To clean a hand coffee grinder, the user takes out its fixed burr without tools; this part holds that burr up in its seat and comes off with a quarter turn. Take the burr's flat lower face as height 0. It spans 14.5 to 18 mm radius, and grounds leave inside it, past a moving cone of 14.8 mm radius that must also come out this way. The plastic holder round the burr is 39 mm in diameter and starts at 0.5 mm. It carries two opposite lugs, 23 mm wide and out to 20.6 mm radius, whose upper faces are left-handed ramps of 6 mm lead, 2.5 mm high at mid-length. The steel neck above begins at 5.5 mm, and a 47 mm cup bore surrounds everything. Grinding pushes the burr into its seat, so the load is mainly the hand's tightening. Fingers may be wet. Yearly need: 30,000.

This is a cap with a hole: a 2 mm flange presses on the burr, and a wall rises 5 mm round the holder, ending 0.5 mm below the neck. The 32.5 mm bore leaves more than 1 mm round the cone for grounds and lets the cone pass.

Two inner lugs reach in to 19.65 mm radius, so they overlap the holder's lugs by 0.95 mm. Each spans about 70 degrees, which lets them pass between the holder's lugs before the quarter turn. The ramp rises at under 3 degrees, too little for acetal to slip back. Because it is left-handed, drag from the clockwise crank can only tighten it.

Injection-moulded acetal suits the volume and the rinsing. The ramps under the lugs would be undercuts, so windows through the flange let mould blades form them. Twenty-four small ribs give wet fingers a hold; over them the ring measures 46 mm, which clears the cup by 0.5 mm all round.

CAD program (FreeCAD, mm):

```python
"""Lock ring."""

from math import radians, tan

import FreeCAD as App
import Part
from FreeCAD import Vector

BODY_D = 48
CORNER_R = 1
DRAFT = 0.6
MOULD_WALL = 2
POCKET_PLAY = 0.3
POCKET_R = 19.5
LOCK_D, LOCK_TOP, LOCK_BORE, GRIPS, GRIP_R, GRIP_H = 45.2, 5, 32.5, 24, 1, 0.4
RAMPS, RAMP_L, RAMP_W, RAMP_Z = 2, 23, 1.1, 2.5  # bayonet lugs on the pocket
LOCK_LEAD = 6
TAPER = tan(radians(DRAFT))

ORIGIN, Z_AXIS = Vector(0, 0, 0), Vector(0, 0, 1)

# the strip across the ring that holds the lugs
lug_strip = Part.makeBox(
    RAMP_L, BODY_D, BODY_D, Vector(-RAMP_L / 2, -BODY_D / 2, -BODY_D / 2)
)


def under_ramps(inner_r, outer_r):
    """What lies under the bayonet's ramps, between two radii."""
    helix = Part.makeHelix(LOCK_LEAD, LOCK_LEAD / 4, POCKET_R, 0, True)
    top = RAMP_Z - LOCK_LEAD / 8
    bottom = top - 2 * LOCK_TOP
    profile = Part.makePolygon(
        [
            Vector(inner_r, 0, bottom),
            Vector(outer_r, 0, bottom),
            Vector(outer_r, 0, top),
            Vector(inner_r, 0, top),
            Vector(inner_r, 0, bottom),
        ]
    )
    ramp = helix.makePipeShell([profile], True, True)
    ramps = [
        ramp.rotated(ORIGIN, Z_AXIS, 135 + i * 360 / RAMPS) for i in range(RAMPS)
    ]
    return ramps[0].multiFuse(ramps[1:]).common(lug_strip)


def lock_windows():
    """The room under the lock ring's lugs, down through its flange."""
    return under_ramps(POCKET_R, POCKET_R + RAMP_W + POCKET_PLAY)


bore_r, high = POCKET_R + RAMP_W + POCKET_PLAY / 2, MOULD_WALL + LOCK_TOP
room = (  # between the lugs
    Part.makeCone(bore_r, bore_r + LOCK_TOP * TAPER, LOCK_TOP)
    .rotated(ORIGIN, Z_AXIS, 90)  # the cone's seam falls in the strip
    .cut(lug_strip)
    .fuse(Part.makeCylinder(POCKET_R + POCKET_PLAY / 2, LOCK_TOP))
    .removeSplitter()
)

# placed on -x, so that the grip's seam faces the ring's axis
grip = Part.makeCone(
    GRIP_R - LOCK_TOP * TAPER,
    GRIP_R,
    LOCK_TOP,
    Vector(-(LOCK_D / 2 + GRIP_H - GRIP_R), 0, 0),
)
grips = [grip.rotated(ORIGIN, Z_AXIS, i * 360 / GRIPS) for i in range(GRIPS)]

base = Vector(0, 0, -MOULD_WALL)
ring = Part.makeCone(LOCK_D / 2 - high * TAPER, LOCK_D / 2, high, base).cut(
    Part.makeCylinder(LOCK_BORE / 2, high, base)
)
bottom_edges = [edge for edge in ring.Edges if edge.BoundBox.ZMax < 0]
ring = ring.makeChamfer(CORNER_R, bottom_edges)
ring = ring.multiFuse(grips).cut(room).cut(lock_windows()).removeSplitter()

result = ring
Part.show(result)
```
